Background: a gearmotor has to come off the back of a frame plate, while a clutch covers the plate's front. This part joins motor to plate. The datum is the motor's axis at the plate's rear face.

Requirements:
- Clutch pilot, 20 mm across, stands 2 mm out of the plate and sets the centre.
- Gearhead: 36 mm across, pilot 20 mm and 2 mm long, four M3 threads 6.5 mm deep on a 28 mm circle at 45 degrees.
- Plate: M3 threads at ±11 across and ±18 up. Their screws must be reachable from behind with the motor in place.
- Torque 0.41 N m; motor 270 g.
- A cable clip begins 16.8 mm to the right of the axis.
- 400 a year.

The gearhead hides its own screws from behind, and the clutch hides them from the front. So they go in on the bench, through this flange, and four others hold the flange to the plate.

One 20 mm bore runs right through. The clutch's pilot enters from the front and the gearhead's from behind, so both shafts share one centre without a second fit. The pilots take 2 mm each, and 5 mm of thickness leaves 1 mm between them.

The gearhead's screws are countersunk in the front face, which must lie flat on the plate. The plate's screws have cap heads; at ±11 and ±18 they clear the 36 mm body by about 0.3 mm.

The outline is 30 by 43 mm, 1.8 mm short of the cable clip. Milled 6061 is ample: the torque puts only 7 N on each gearhead screw.

The part in build123d (millimetres):

```python
"""Motor flange. Its one bore takes the gearhead's pilot from behind and the clutch's from the front.
z = 0 is the rear face, on the gearhead, and z runs toward the front. The plate's rear face, the brief's datum, is at z = 5."""

from math import cos, radians, sin, tan
from build123d import *

def polar(r, angle, about=(0, 0)):
    return (about[0] + r * cos(radians(angle)), about[1] + r * sin(radians(angle)))


def grid(xs, ys):
    return [(x, y) for x in xs for y in ys]


def circle_of(count, r, first=0, about=(0, 0)):
    return [polar(r, first + k * 360 / count, about) for k in range(count)]


LEAD_IN = 0.4
TAP_DRILL = {3: 2.5, 4: 3.3, 6.35: 5.5}
CLEAR = {3: 3.4, 4: 4.5, 6.35: 6.6}
SINK = {3: 6.72, 4: 8.96}  # countersinks for ISO 10642
MOTOR_FLANGE_W, MOTOR_FLANGE_H, MOTOR_FLANGE_T, MOTOR_FLANGE_R = 30, 43, 5, 4
MOTOR_FLANGE_HOLES = grid((-11, 11), (-18, 18))
GEARHEAD_PILOT = 20
GEARHEAD_HOLES = circle_of(4, 14, 45)


def rounded(*corners):
    """A flat outline through corners (x, y) or (x, y, radius)."""
    face = Face(Wire.make_polygon([c[:2] for c in corners]))
    face = face if face.normal_at().Z > 0 else Face(Wire.make_polygon([c[:2] for c in corners[::-1]]))
    for x, y, r in (c for c in corners if len(c) == 3):
        face = face.fillet_2d(r, [face.vertices().sort_by_distance((x, y, 0))[0]])
    return face


def panel(xs, ys, r):
    return rounded((xs[0], ys[0], r), (xs[1], ys[0], r), (xs[1], ys[1], r), (xs[0], ys[1], r))


def span(middle, width):
    return (middle - width / 2, middle + width / 2)


def above(z, places):
    return [Pos(x, y, z) for x, y in places]


def below(z, places):
    return [Pos(x, y, z) * Rot(180, 0, 0) for x, y in places]


def sink(mouths, d, depth, mouth=None, drilled=None):
    """Holes of diameter d from each mouth, with a 90 degree lead-in that opens to mouth. drilled: depth of the tap drill under a blind thread."""
    lead = (mouth - d) / 2 if mouth else 0
    wall = [(d / 2 + lead, 0), (d / 2, -lead), (d / 2, -depth)] if lead else [(d / 2, 0), (d / 2, -depth)]
    core = TAP_DRILL[d] / 2 if drilled else 0
    floor = [(core, -depth), (core, -drilled), (0, -drilled - core * tan(radians(31)))] if drilled else [(0, -depth)]
    cutter = Solid.revolve(Plane.XZ * Face(Wire.make_polygon([(0, 0), *wall, *floor])), 360, Axis.Z)
    add([place * cutter for place in mouths], mode=Mode.SUBTRACT)


def seat(mouths, d, depth):
    sink(mouths, d, depth, d + 2 * LEAD_IN)


def motor_flange_outline():
    return panel(span(0, MOTOR_FLANGE_W), span(0, MOTOR_FLANGE_H), MOTOR_FLANGE_R)


with BuildPart() as flange:
    extrude(motor_flange_outline(), MOTOR_FLANGE_T)
    for mouths in (below(0, [(0, 0)]), above(MOTOR_FLANGE_T, [(0, 0)])):
        seat(mouths, GEARHEAD_PILOT, MOTOR_FLANGE_T)
    sink(above(MOTOR_FLANGE_T, GEARHEAD_HOLES), CLEAR[3], MOTOR_FLANGE_T, SINK[3])
    sink(below(0, MOTOR_FLANGE_HOLES), CLEAR[3], MOTOR_FLANGE_T)

result = flange.part
```
